- Sets the spring force of an overload clutch in a robot joint. The setting is made once on the bench and must then stay.
- Hub: external thread M32 × 0.75.
- Spring: a wave spring, 34 mm inside and 50 mm outside, 235 N/mm, fitted at 2 mm height with 430 N. It needs centring. On its far side lies a pressure ring that must not be touched.
- No torque reaches the part from the clutch.
- It turns with the rotor inside a motor winding that leaves 65 mm free.
- 9,000 a year.

The fine thread makes the setting easy: a full turn changes the force by 0.75 × 235 = 176 N, so a tenth of the 430 N is about a quarter turn.

The body is 50 mm across, to support the spring's full width, and 3.5 mm thick. It stays well inside the winding.

A spigot, 33.8 mm in diameter and 1 mm high, centres the spring. It takes up half of the spring's fitted height, so 1 mm remains before the pressure ring.

The outside stays round, and two 3 mm holes on a 41 mm circle take a pin spanner from the face. As no torque reaches the nut, thread locker is enough to keep the setting.

The load is light, so free-cutting steel is chosen for clean, quick turning from tube. The holes are drilled in a jig.

The part in OpenSCAD (millimetres):

```openscad
// Large clutch nut. A pin spanner sets the spring's force by it, and thread locker keeps the setting; the preload ring keeps the slip torque off it.

$fn = 96;
eps = 0.01;

clutch_play = 0.2;  // of the spigot in the spring's bore

// brake
hub_d = 33;
nut_thread = 32;
nut = 3.5;
nut_hole = 3;
brake_d = 50;
// The clutch is run in on the bench, and its nut set so that it slips at 2.7 N m, 270 at the joint: 430 N on two oiled faces at radius 21 and friction 0.15.
// At friction 0.1 that is 183, and 173 after 0.1 of wear: 1.5 times the 115 that the level arm asks with its load 100 past the flange.
// At friction 0.2 it is 365, under the 369 that the gear bears for a moment.
clutch_spring = 2;  // a wave spring of 235 N/mm, at 1210 MPa

clutch_bore = hub_d + 1;
nut_length = nut + clutch_spring / 2;
edge = 0.2;

// Its spigot centres the spring.
module clutch_nut_section(bore) {
    spigot = clutch_bore - clutch_play;
    polygon([
        [bore / 2, 0],
        [brake_d / 2, 0],
        [brake_d / 2, nut - edge],
        [brake_d / 2 - edge, nut],
        [spigot / 2, nut],
        [spigot / 2, nut_length],
        [bore / 2, nut_length]
    ]);
}

module spanner_holes() {
    for (a = [0, 180])
        rotate([0, 0, a])
            translate([(nut_thread + brake_d) / 4, 0, -eps])
                cylinder(d = nut_hole, h = nut + 2 * eps);
}

difference() {
    rotate_extrude() clutch_nut_section(nut_thread);
    spanner_holes();
}
```
